Three 6 kV cables leave a steel cubicle and pass straight through the partition beside it into a transformer bay. They must not chafe on cut sheet, and the holes must not stay open.

- Cables: 26 mm outside, in one level row, 200 apart.
- Holes: 40 mm, in line, in the cubicle's 2 mm wall and in the partition's steel skins. A slit 4 high joins the three holes in the cubicle's wall.
- The two walls' faces are 24 apart.
- The part is put on the partition first; then the cubicle is lowered in beside it.
- The cables are drawn through last, before their ends are made up.
- Heated switchroom on one side, oil-filled transformer on the other.
- The partition is 75 thick, rock wool between its skins, and must hold back a fire: the air grille in it shuts for 60 minutes.
- In the transformer bay the cables turn up to a ladder, 200 from the partition.
- One at each end of the house, 80 a year.

Both walls have cut edges, and only 24 mm lie between them, so one block in the gap can keep the cables off the edges on either side of it. It is a rubber plate 20 mm thick; the 4 mm left over let the cubicle come down past it.

Its three bores have the cables' own diameter of 26 mm. They hold each cable in the middle of the 40 mm holes next to the plate, 7 mm from the steel all round. One plate for all three also keeps them at their pitch of 200.

At 500 x 100 mm it reaches 30 mm beyond the edges of the holes, and covers the slit between them as well.

Chloroprene resists oil and does not readily carry a flame, which suits a wall next to a transformer. For 80 a year a mould would not pay, and a flat plate with plain holes can be cut from sheet.

On the bay side the plate alone is not enough. In a fire the rubber burns through long before the grille's 60 minutes are over. And the far skin's cut edges lie 75 mm behind the plate, where the cables already bend upward and can rub. So once the cables are tied to the ladder, and before the transformer is rolled in and bars the way to the holes, the 7 mm round each is filled from the bay side with fire sealant rated for 60 minutes round cables in such a panel, flush with the skin. The plate closes the holes' other end and backs the sealant. Each cable is held in the middle of its hole until the sealant has set. The sealant takes its shape in the holes, so the model below is of the plate alone.

CAD program (OpenSCAD, mm):

```openscad
// Cable grommet. Between cubicle and partition: it holds the three cables clear of the cut edges on either side of it, and covers the holes.
// It also backs the fire sealant that is filled in round the cables from the transformer bay.

$fn = 96;

// Evenly spaced places, centred on middle.
function row(count, pitch, middle = 0) =
    [for (k = [0 : count - 1]) middle + (k - (count - 1) / 2) * pitch];

MV_X = 455;
POLES = row(3, 200, 390);
STRIP_Y = 27;
MV_CABLE_D = 26;
CABLE_X = [for (y = POLES) MV_X + y + STRIP_Y];
CABLE_GROMMET = [100, 20];  // height, thickness

// A rectangle with round corners, centred on the origin.
module rounded(size, radius) {
    offset(r = radius)
        square([size[0] - 2 * radius, size[1] - 2 * radius], center = true);
}

module grommet() {
    rotate([90, 0, 0])
        linear_extrude(height = CABLE_GROMMET[1])
            difference() {
                rounded([CABLE_X[2] - CABLE_X[0] + CABLE_GROMMET[0], CABLE_GROMMET[0]], 20);
                for (x = CABLE_X)
                    translate([x - CABLE_X[1], 0])
                        circle(d = MV_CABLE_D);
            }
}

grommet();
```
